- Window for a downward light under each arm of a toy quadcopter, to be seen from the ground at dusk.
- It also locates the light's circuit board.
- Datum: underside of the arm's floor, at the middle of the opening.
- The floor is 0.7 mm thick. Its opening is 19.3 x 6.8 mm with round corners. The part goes in from above.
- Circuit board: 26 x 5.4 x 0.8 mm, with two 1.6 mm holes 22 mm apart. Its LEDs face down, in the middle.
- A rib of the upper shell ends 2.45 mm above the datum, and should keep board and lens from rising.
- No load but light knocks from below.
- Make 480,000 a year.

Light has to pass with little loss, so I choose clear SAN; PP would be hazy. It moulds well at this thickness.

The part is a trough that drops through the opening and shows 2 mm below the floor, where it can be seen from the side as well. It is 18.9 x 6.4 mm at the floor's underside and widens upward by 2° so that it leaves the mould. Its walls are about 0.85 mm, and 0.6 mm at the lower edge, which is rounded by 1.5 mm.

A flange of 25 x 8 mm rests on the floor and keeps the lens from falling out. The board lies on that flange, which leaves 2.7 mm of depth under it for the LEDs. Two pegs of 1.4 mm enter the board's holes. Flange and board together end 2.35 mm above the datum, so the rib holds both with 0.1 mm of play, and neither needs a screw or glue. The gate sits at the flange, out of sight.

The model, in FreeCAD:

```python
"""LED lens. The datum, the underside of the arm's floor, lies at z = 64; z points up."""

import math
import FreeCAD as App
import Part
from FreeCAD import Vector

THIN = 0.7  # thickness of the arm's floor
CORNERS = [(1, -1), (1, 1), (-1, 1), (-1, -1)]
FLOOR = 64
FLOOR_TOP = FLOOR + THIN
LAMP_PEGS = 22
LAMP_PEG_D = 1.4
LENS_L, LENS_W, LENS_DEPTH, LENS_T = 19, 6.5, 2, 0.85
LED_BOARD = (26, 5.4, 0.8)
LED_BOARD_TOP = FLOOR_TOP + LENS_T + LED_BOARD[2]


def both(x, y):
    return [(x, y), (-x, y)]


def pin(x, y, z, d, to):
    return Part.makeCylinder(d / 2, to - z, Vector(x, y, z))


def slot(length, width, z, height):
    """An upright plate with round ends, centred on the z axis."""
    r = width / 2
    x = length / 2 - r
    outline = Part.Wire([
        Part.LineSegment(Vector(-x, -r, z), Vector(x, -r, z)).toShape(),
        Part.Arc(Vector(x, -r, z), Vector(x + r, 0, z), Vector(x, r, z)).toShape(),
        Part.LineSegment(Vector(x, r, z), Vector(-x, r, z)).toShape(),
        Part.Arc(Vector(-x, r, z), Vector(-x - r, 0, z), Vector(-x, -r, z)).toShape(),
    ])
    return Part.Face(outline).extrude(Vector(0, 0, height))


def rounded(x, y, z, w, l, radius):
    """A closed w by l outline around the point, with round corners."""
    arcs = []
    for i, (sx, sy) in enumerate(CORNERS):
        centre = Vector(x + sx * (w / 2 - radius), y + sy * (l / 2 - radius), z)
        angles = [math.radians(90 * i + a) for a in (-90, -45, 0)]
        arcs.append([centre + Vector(radius * math.cos(a), radius * math.sin(a), 0) for a in angles])
    edges = []
    for i, points in enumerate(arcs):
        edges.append(Part.Arc(*points).toShape())
        edges.append(Part.LineSegment(points[2], arcs[(i + 1) % 4][0]).toShape())
    return Part.Wire(edges)


def wedge(x, y, z, w, l, to, draft, radius):
    """A rib or pocket that is w by l at height z, and widens by its draft toward the height to."""
    more = abs(to - z) * math.tan(math.radians(draft))
    return Part.makeLoft([
        rounded(x, y, z, w, l, radius),
        rounded(x, y, to, w + 2 * more, l + 2 * more, radius + more),
    ], True, True)


bowl = wedge(0, 0, FLOOR - LENS_DEPTH, LENS_L - 0.2, LENS_W - 0.2, FLOOR_TOP, 2, 3)
bottom = [e for e in bowl.Edges if abs(e.CenterOfMass.z - (FLOOR - LENS_DEPTH)) < 0.01]
bowl = bowl.makeFillet(1.5, bottom)

lens = slot(LED_BOARD[0] - 1, LENS_W + 1.5, FLOOR_TOP, LENS_T).fuse(bowl)
lens = lens.cut(wedge(0, 0, FLOOR - LENS_DEPTH + LENS_T, LENS_L - 2 * LENS_T - 0.2, LENS_W - 2 * LENS_T - 0.2, FLOOR_TOP + LENS_T, 2, 1.9))
lens = lens.multiFuse([pin(x, y, FLOOR_TOP, LAMP_PEG_D, LED_BOARD_TOP + 0.5) for x, y in both(LAMP_PEGS / 2, 0)])

result = lens.removeSplitter()
Part.show(result)
```
